Users of our dividing head crank to the right whole degree first, then read the exact angle on a screen. We need the coarse scale for that first step. It turns with the spindle and is read against a single line on the rim of a fixed ring, 168 mm across, directly behind it. Measured back from the spindle's end, the nose is 52 mm in diameter as far as 16.7 mm, where a 58 mm collar begins. The fixed ring's front face is at 17 mm. A round nut, 66 mm across, fills the first 6 mm and clamps the scale against the collar. No working load passes through it. It is touched with oily hands and meets oil splash and iron dust. Plan for 200 a year.

The nut and the collar leave 16.7 − 6 = 10.7 mm, and that is the ring's thickness. It then runs 0.3 mm clear of the fixed ring. Its rim is also 168 mm across, so the lines and their index lie on one surface, and a degree is 168π/360 = 1.47 mm, easy to see.

There are 360 lines, 3 mm long, with every fifth 4.5 mm. They start at the rear edge, which has no chamfer, so they reach right to the gap. A 60 degree point cuts them 0.2 mm deep and 0.23 mm wide. The front rim has a 1 mm chamfer for the hand. Without figures nobody could tell which degree stands at the index, so every tenth degree has one, from 0 to 350. The same point cuts them, in straight strokes. At 3 mm high they fit in the 10.7 − 4.5 − 1 = 5.2 mm between the long lines and the chamfer. They rise anticlockwise, seen from the front, so the reading grows as the user cranks clockwise. The screen must count the same way, so we ask the designer of its glass circle to have that numbered to match.

The bore is 52.04 mm. That play can shift the ring 0.02 mm, or 0.02/84 rad, under one minute of arc. There is no key, so the zero can be clamped at any angle.

It is turned from C45, engraved and chromed against rust from oily hands.

The part in CadQuery (millimetres):

```python
"""Degree ring. Its front face, under the nut, is at z = 0, 6 mm behind the spindle's end; z runs to the rear."""

from math import cos, radians, sin
import cadquery as cq

RUN = 0.04
NOSE = 30
NOSE_D = 52
NUT_T = 6
RING_D = 168
INDEX_T = 13
RING_GAP = 0.3
DIAL_T = NOSE - NUT_T - RING_GAP - INDEX_T
TICK_DEEP, TICK_L = 0.2, (3, 4.5)
FIGURE_H, FIGURE_W, STROKE, DIGIT_STEP = 3, 1.6, 0.23, 1.7  # the step from digit to digit is in degrees
FIGURE_Z = (1 + DIAL_T - TICK_L[1]) / 2  # midway between the chamfer and the long lines
# The strokes of the digits 0 to 9 join points 0 and 1 at the foot, 2 and 3 at half height, 4 and 5 at the head
DIGITS = ("01 45 04 15", "15", "01 02 23 35 45", "01 23 45 15", "24 23 15",
          "01 13 23 24 45", "01 23 45 04 13", "45 15", "01 23 45 04 15", "01 23 45 24 15")


def polar(r, angle):
    return cq.Vector(r * cos(radians(angle)), r * sin(radians(angle)))


def tick(angle):
    """The section of a line that a 60 degree point engraves on the rim of a ring."""
    return [polar(RING_D / 2 - TICK_DEEP, angle) + polar(r, angle + a) for r, a in ((0, 0), (1, -30), (1, 30))]


def digit(n, angle):
    """The strokes of a digit on the rim, its foot to the front; as deep and wide as the lines, but drawn with square walls."""
    at = polar(RING_D / 2 - TICK_DEEP, angle) + cq.Vector(0, 0, FIGURE_Z)
    floor = cq.Plane(at, polar(1, angle + 90), polar(1, angle))
    wide, high = FIGURE_W - STROKE, (FIGURE_H - STROKE) / 2
    strokes = []
    for ends in DIGITS[n].split():
        (x0, y0), (x1, y1) = [((int(p) % 2 - 0.5) * wide, (int(p) // 2 - 1) * high) for p in ends]
        middle = cq.Workplane(floor).moveTo((x0 + x1) / 2, (y0 + y1) / 2)
        strokes.append(middle.rect(x1 - x0 + STROKE, y1 - y0 + STROKE).extrude(1).val())
    return strokes


def degree_ring_blank():
    return (
        cq.Workplane("XY")
        .circle(RING_D / 2)
        .circle((NOSE_D + RUN) / 2)
        .extrude(DIAL_T)
        .edges("%CIRCLE")
        .edges(cq.selectors.RadiusNthSelector(0))
        .chamfer(0.5)
        .faces("<Z")
        .edges(cq.selectors.RadiusNthSelector(-1))
        .chamfer(1)
    )


result = degree_ring_blank()
for long in TICK_L:
    ticks = cq.Workplane("XY", origin=(0, 0, DIAL_T))
    for a in range(360):
        if long == TICK_L[a % 5 == 0]:
            ticks.polyline(tick(a)).close()
    result = result.cut(ticks.extrude(-long))

figures = []
for degree in range(0, 360, 10):  # rising anticlockwise, seen from the front
    text = str(degree)
    for k, c in enumerate(text):
        figures += digit(int(c), 90 - degree + (k - (len(text) - 1) / 2) * DIGIT_STEP)
result = result.cut(cq.Workplane("XY").newObject(figures))
```
